A toy's loudspeaker sits under the top of its head. This part covers the opening, carries the speaker and lets the sound out. Datum: the plate's foot, on the speaker's axis; x sideways, heights upward.

- Head opening: an oval of 28.3 mm along x and 35.3 mm along y, from 0.9 mm up. The head's two halves close on it along x. Each has a pocket from x = 19.5 to 22.8 mm, 6.1 mm wide and 1.6 mm high, starting 0.05 mm below the datum.
- Speaker: 27 mm across with a flat rim 1.5 mm wide, 5.3 mm high, facing up, 6 g.
- A clamp bar, 1.5 mm thick, presses on its magnet from below, with 2.2 mm holes at x = -16.4 and 16.4 mm for tapping screws of 2 x 6 mm.
- The head's skin peaks about 11 mm above the datum; at the opening's edge it is about 5.5 mm up in front, 8 mm at the sides and 10 mm at the back. The plate may rise to 11.9 mm, where the toy reaches its full height of 155 mm.
- It must stay in when the toy, of 350 g, falls 850 mm.
- 200,000 a year.

The halves close sideways, so the plate needs no fastening of its own: two tabs, 6 mm wide and 1.5 mm thick, reach to x = 22.5 mm and are trapped in the pockets. It can then only come out if the head is opened, unless a fall on the crown breaks it inward. A dome that carried on the head's curve to 11.9 mm would stand 2 mm above the skin round it and meet the floor first. To stop 350 g after 850 mm (2.9 J) within those 2 mm takes about 1,500 N, and the tabs, which bridge 5.4 mm from the oval to the pockets, break in bending at 60 to 120 N together (ABS, 70 MPa), depending on how firmly the pockets grip their ends. So the dome is nearly flat, with a radius of 300 mm, and slopes as the head does. It lies below the opening's edge, by 1.6 mm in front, 1.9 mm at the sides and 2 mm at the back. A flat floor across the opening stays about 1.4 mm clear of it, and the head's halves take the blow. The tabs then hold back only the plate, the speaker and the bar, about 9 g. If the head gives 2 mm, that takes 1,500 N x 9 / 350, or about 40 N on average, and up to twice that at the peak, as the head springs. So the tabs hold if it gives 2.5 mm or more, or from 1.3 mm if the pockets grip their ends firmly. The pockets go in with the opening's edge, but a drop test must still show that the tabs hold and that the floor doesn't reach the plate.

It is ABS, like other toy shells, with a slightly domed wall of 1.8 mm that rises to 8 mm above the datum at the back. With its draft, the oval leaves a gap of about 0.1 mm to the opening at its foot and up to 0.2 mm at its top.

Two slots, 3 mm wide and 21.5 mm long, let the sound out. Together they open 125 mm².

Under the tabs stand two bosses of 4.4 mm, 5.8 mm long. The clamp's screws pull the bar against them. Bosses of 5.3 mm, as high as the speaker, would leave no squeeze: a speaker 0.1 mm too low would be loose and buzz. The oval's foot also meets the speaker's rim only at the sides. In front and behind, gaps of up to 2.6 mm, about 80 mm² together, would let sound from the speaker's back mix with that from its front, which weakens the low notes. So a self-adhesive foam ring is stuck under the foot, 1 mm thick, 28 by 35 mm outside and with a round hole of 24 mm. It closes these gaps, and the bar presses it to half its thickness at the sides. The speaker's face then lies 0.5 mm below the datum, and the head has room for that. The bosses start 14.2 mm from the middle, so they also keep the speaker, of 13.5 mm radius, within 0.7 mm of the middle sideways.

The foam ring is a piece of its own and isn't in the model below.

CAD program (CadQuery, mm):

```python
"""Crown plate. The brief's datum lies at (0, 1.5, 143.1) here; y points to the back of the head and z up."""

import math
import cadquery as cq

DRAFT, FINE = 1.0, 0.7  # degrees: oval and bosses; screw holes
WALL = 1.8
SMALL_PILOT = 1.6


def tan(a):
    return math.tan(math.radians(a))


CROWN_Y, CROWN_HALF, CROWN_Z, CROWN_BALL = 1.5, (14.0, 17.5), 143.1, ((0, 36.5, -148.4), 300.0)  # the dome lies below the opening's edge, so the head takes a fall
SPEAKER_H, FOAM_H = 5.3, 0.5  # a foam ring under the foot, 1 mm thick, is pressed to half
BOSS_L = SPEAKER_H + FOAM_H
CLAMP_X = 16.4


def rod(d, at, way, length, draft):
    """A round boss or hole, d across where it starts; it narrows by draft degrees a side."""
    return cq.Solid.makeCone(d / 2, d / 2 - length * tan(draft), length, cq.Vector(*at), cq.Vector(*way))


def pilot(d, at, way, depth):
    """A tapered hole for a tapping screw, d across where the thread grips."""
    return rod(d + 0.1, at, way, depth, FINE)


def crown_plan(grow, z0, z1, draft):
    foot = grow + (z1 - z0) * tan(draft)
    return (
        cq.Workplane(cq.Plane((0, CROWN_Y, z0), (0, 1, 0), (0, 0, 1)))
        .ellipse(CROWN_HALF[1] + foot, CROWN_HALF[0] + foot)
        .workplane(offset=z1 - z0)
        .ellipse(CROWN_HALF[1] + grow, CROWN_HALF[0] + grow)
        .loft(ruled=True)
    )


centre, radius = CROWN_BALL


def ball(r):
    return cq.Workplane(cq.Plane(centre, (0, 0, -1), (0, 1, 0))).sphere(r)


crown = crown_plan(-0.15, CROWN_Z, 157, DRAFT).intersect(ball(radius))

# tabs and the speaker's bosses
tabs = (
    cq.Workplane("XY", origin=(0, CROWN_Y, CROWN_Z))
    .rect(45, 6)
    .extrude(1.5)
    .edges("|Z")
    .fillet(1)
)
crown = crown.union(tabs)
for x in (-CLAMP_X, CLAMP_X):
    crown = crown.union(rod(4.4, (x, CROWN_Y, CROWN_Z), (0, 0, -1), BOSS_L, DRAFT))

crown = crown.cut(crown_plan(-1.65, CROWN_Z, 157, DRAFT).intersect(ball(radius - WALL)))

# the sound leaves here
slots = (
    cq.Workplane("XY", origin=(0, 0, 145))
    .pushPoints([(-3.8, -1.25), (3.8, -1.25)])
    .slot2D(18.5 + 3, 3, 90)
    .extrude(9)
)
crown = crown.cut(slots)

for x in (-CLAMP_X, CLAMP_X):
    crown = crown.cut(pilot(SMALL_PILOT, (x, CROWN_Y, CROWN_Z - BOSS_L), (0, 0, 1), 5.6))

result = crown
```
